A row of these links, at 1 mm pitch, carries current between the top of a power chip and a copper conductor beside it: out of a transistor, into a diode. Six share 100 A on a diode and eight on a transistor, so the worst link carries 16.7 A. Take x across the row and z from the copper's face. The conductor is free for landing from x = −7 to −4 mm. The chip's top is at z = 0.2, with contact metal from x = −1.5 to 4.5. Between them, copper from x = −3 and the chip's edge at x = −2 may stand 1,200 V away from the link, and a live strip passes overhead at z = 4.5. Everything lies in soft silicone gel and cycles up to 150 °C. One module takes 28, which makes 5.6 million a year.

Aluminium wire of 0.4 mm welds ultrasonically, cold, to the chip's aluminium metal and to copper. The bonder shapes each loop from the spool, so there is no separate part to handle.

The wire runs from x = −6.4 to x = 3 mm. Each end has a flat foot about 0.9 mm long, pressed in by 0.03 mm. Ramps of 45° lift it to a level stretch, with bends of 0.8 mm radius that spare the wire at the feet.

The loop rises 2.2 mm. It passes the chip's edge with about 2 mm of gel below it, and its top, at z = 2.6, stays 1.9 mm under the strip.

At 150 °C the 9.3 mm between the feet has about 3.1 mΩ, so 16.7 A makes 0.9 W. Conducted to both feet, that heats the middle by about 35 K: 0.9 × 0.0093/(8 × 235 × 0.126 × 10⁻⁶). A lower loop would be shorter and cooler, but nearer the chip's live edge.

The part in FreeCAD (millimetres):

```python
"""Power bond wire."""

import math

import FreeCAD as App
import Part
from FreeCAD import Vector

CHIP_T = 0.2
POWER_BOND_D, POWER_LOOP = 0.4, (-6.4, 3, 2.2)
BOND_FOOT, BOND_R, BOND_SQUASH = 1.2, 0.8, 0.03


def loop_points(d, loop):
    """Corners (x, z) of a bond wire: a foot on the island, ramps of 45 degrees, a foot on the chip."""
    start, end, height = loop
    way, z = (1 if end > start else -1), d / 2 - BOND_SQUASH
    return [(start, z), (start + way * BOND_FOOT, z), (start + way * (BOND_FOOT + height), z + height),
            (end - way * (BOND_FOOT + height - CHIP_T), z + height), (end - way * BOND_FOOT, z + CHIP_T), (end, z + CHIP_T)]


def fillet_polyline(points, radius):
    """Wire through the points, with its corners rounded."""
    edges = []
    last = points[0]
    for before, corner, after in zip(points, points[1:], points[2:]):
        u = (corner - before).normalize()
        v = (after - corner).normalize()
        half = u.getAngle(v) / 2
        setback = radius * math.tan(half)
        arc_start = corner - u * setback
        arc_mid = corner + (v - u).normalize() * (radius / math.cos(half) - radius)
        arc_end = corner + v * setback
        edges.append(Part.makeLine(last, arc_start))
        edges.append(Part.Arc(arc_start, arc_mid, arc_end).toShape())
        last = arc_end
    edges.append(Part.makeLine(last, points[-1]))
    return Part.Wire(edges)


d = POWER_BOND_D
loop = POWER_LOOP

points = [Vector(x, 0, z) for x, z in loop_points(d, loop)]
path = fillet_polyline(points, BOND_R)
profile = Part.Wire([Part.makeCircle(d / 2, points[0], points[1] - points[0])])
wire = path.makePipeShell([profile], True, False)

result = wire
Part.show(result)
```
